Two side pieces form the fork that tilts a 5 kg tool at the end of a robot's arm. One design must serve both sides.

Datum: the wrist's axis, on the piece's inner face; y runs toward the tool.

- Drive hub: 43.96 mm across. It stands 1.5 mm above the datum face, to locate the piece, and has four M5 threads on a 34 mm circle and an M6 thread in the shaft at its centre.
- Tool saddle: lies against the inner face from y = 62 up, with M4 threads at (±20, 69).
- End stop: at each end of the swing a fixed horn meets the piece's edge at x = ±26, between y = 28 and 38, over 5 mm of its thickness.

Drive torque peaks at 33 Nm. Screw heads mustn't stand out, since cables hang beside the fork. Outdoor use, eight pieces a year.

All the interfaces lie in one plane, so a flat plate does the job: 6061-T6, cut by laser, with the pilot milled and the holes countersunk. It is tumbled and anodised black.

The thickness is 6 mm. The pilot for the hub takes 1.5 mm from the inside and the M6 countersink 3.4 mm from the outside, which leaves about 1 mm between them.

The pilot locates the piece, and the four M5 screws hold it. If one side takes all 33 Nm, each carries 33 / (4 x 0.017) = 485 N. At the saddle, the M4 screws stand 40 mm apart.

The plate is 52 mm wide with straight sides, where the stop's horn lands. At peak torque it pushes with 33 / 0.033 = 1,000 N on 5 x 10 mm, or 20 MPa. The lower end is round about the axis; the upper end reaches y = 86. There is one more 4.5 mm hole at (11, 47).

CAD program (CadQuery, mm):

```python
"""Wrist cheek."""

import cadquery as cq

CLEAR = {3: 3.4, 4: 4.5, 5: 5.5, 6: 6.6, 8: 9.0}
SINK = 2.24  # head of an ISO 10642 screw, in diameters
LEAD_IN = 0.5  # chamfer on bores, spigots and shaft ends
DRIVE_HUB_D = 44
DRIVE_HUB_PCD = 34
PILOT = 1.5
CHEEK_T = 6
FORK_W = 52
FORK_H = 86
FORK_SCREWS, FORK_SPARE_HOLE = [(x, 69) for x in (-20, 20)], (11, 47)


def countersunk(wp, d):
    return wp.cskHole(CLEAR[d], SINK * d, 90)


def hub_holes(cheek):
    """In a cheek: the pilot for its drive hub, and countersunk holes for the hub's four screws and the one in the end of the shaft."""
    cheek = (
        cheek.faces("<Z").workplane(origin=(0, 0, 0))
        .hole(DRIVE_HUB_D, PILOT)
        .faces("<Z").edges("%CIRCLE")
        .filter(lambda e: abs(e.radius() - DRIVE_HUB_D / 2) < 0.01)
        .chamfer(LEAD_IN)
    )
    top = cheek.faces(">Z").workplane(origin=(0, 0, 0))
    cheek = countersunk(top.polarArray(DRIVE_HUB_PCD / 2, 0, 360, 4), 5)
    return countersunk(cheek.faces(">Z").workplane(origin=(0, 0, 0)), 6)


part = (
    cq.Workplane("XY")
    .moveTo(-FORK_W / 2, 0)
    .threePointArc((0, -FORK_W / 2), (FORK_W / 2, 0))
    .lineTo(FORK_W / 2, FORK_H)
    .lineTo(-FORK_W / 2, FORK_H)
    .close()
    .extrude(CHEEK_T)
    .edges("|Z and >Y").fillet(3)
)
part = hub_holes(part)
part = countersunk(part.faces(">Z").workplane(origin=(0, 0, 0)).pushPoints(FORK_SCREWS), 4)
part = part.faces(">Z").workplane(origin=(0, 0, 0)).pushPoints([FORK_SPARE_HOLE]).hole(CLEAR[4])

result = part
```
